On a tree harvester head, a link beside each roller arm keeps the feed roller from turning as the arm closes. It joins two parallel 25 mm pins, 264 mm apart, each held in a fork with a 29 mm gap. Bronze bushes, 32 mm outside, run on the pins, each with a flange of up to 2 mm; they need fresh grease in service. The stem's push puts up to 34 kN of compression through the link while it swings about 56°. On one side, the arm's plates come within 39 mm of the line between the pins; the other side is open but for a corner of the feed motor's guard, which comes within 35 mm when the arm is shut. At the roller's end of the link, the motor's plate stands 34 mm from the middle of the pin. Mud, bark and frost are normal. With one to each arm, we use 160 a year.

The bushes set the thickness. At 25 mm long they carry 34,000 / (25 × 25) = 54 MPa on the thickest stems, which greased bronze bears since the arm hardly swings then, and 24 MPa on a 250 mm stem. A 25 mm plate leaves 2 mm on each side in the fork, enough for a bush's flange.

So the link is a straight bar of 25 mm S355, laser cut, with its eyes bored to 32 mm. The bar is 40 mm wide, which clears the arm's plates by 19 mm and the guard by 15 mm, and sees only 34 MPa. Round each bush, the eye measures 56 mm, which leaves 12 mm of steel, and 6 mm of room before the motor's plate.

A hole for a grease nipple enters each eye at half thickness. One points mostly along the link, away from its bar, the other mostly to the open side, so a grease gun can reach both.

The model, in OpenSCAD:

```openscad
// Guide link.

$fn = 96;

HEAVY = 25;
PIN_LOBE = 28;
SMALL_BUSH_D = 32;
NIPPLE_THREAD = 8;

ARM_PIVOT = [312, 190];
ARM_NOSE = [3, -277];
NOSE = ARM_PIVOT + ARM_NOSE;
GUIDE_ANCHOR = ARM_PIVOT + [120, -28];
GUIDE_PIN = NOSE + [120, -15];
GUIDE_ENDS = [[0, 0], GUIDE_PIN - GUIDE_ANCHOR];
LINK_W = 40;
LINK_NIPPLES = [70, 20];

function bearing(a, b) = atan2(b[1] - a[1], b[0] - a[0]);

// A straight strip, centred on the line from a to b.
module band(a, b, wide) {
    translate(a)
        rotate(bearing(a, b))
            translate([0, -wide / 2])
                square([norm(b - a), wide]);
}

module holes(diameter, centres) {
    for (centre = centres)
        translate(centre)
            circle(d = diameter);
}

// A hole from a point, along a direction in the plane of the link.
module drilled(diameter, at, way, deep) {
    translate(at)
        rotate([0, 90, way])
            cylinder(d = diameter, h = deep);
}

module link(ends, wide, thick, nipples) {
    difference() {
        linear_extrude(height = thick)
            difference() {
                union() {
                    band(ends[0], ends[1], wide);
                    holes(2 * PIN_LOBE, ends);
                }
                holes(SMALL_BUSH_D, ends);
            }
        for (k = [0, 1])
            drilled(NIPPLE_THREAD, [ends[k][0], ends[k][1], thick / 2], nipples[k], PIN_LOBE + 1);
    }
}

link(GUIDE_ENDS, LINK_W, HEAVY, LINK_NIPPLES);
```
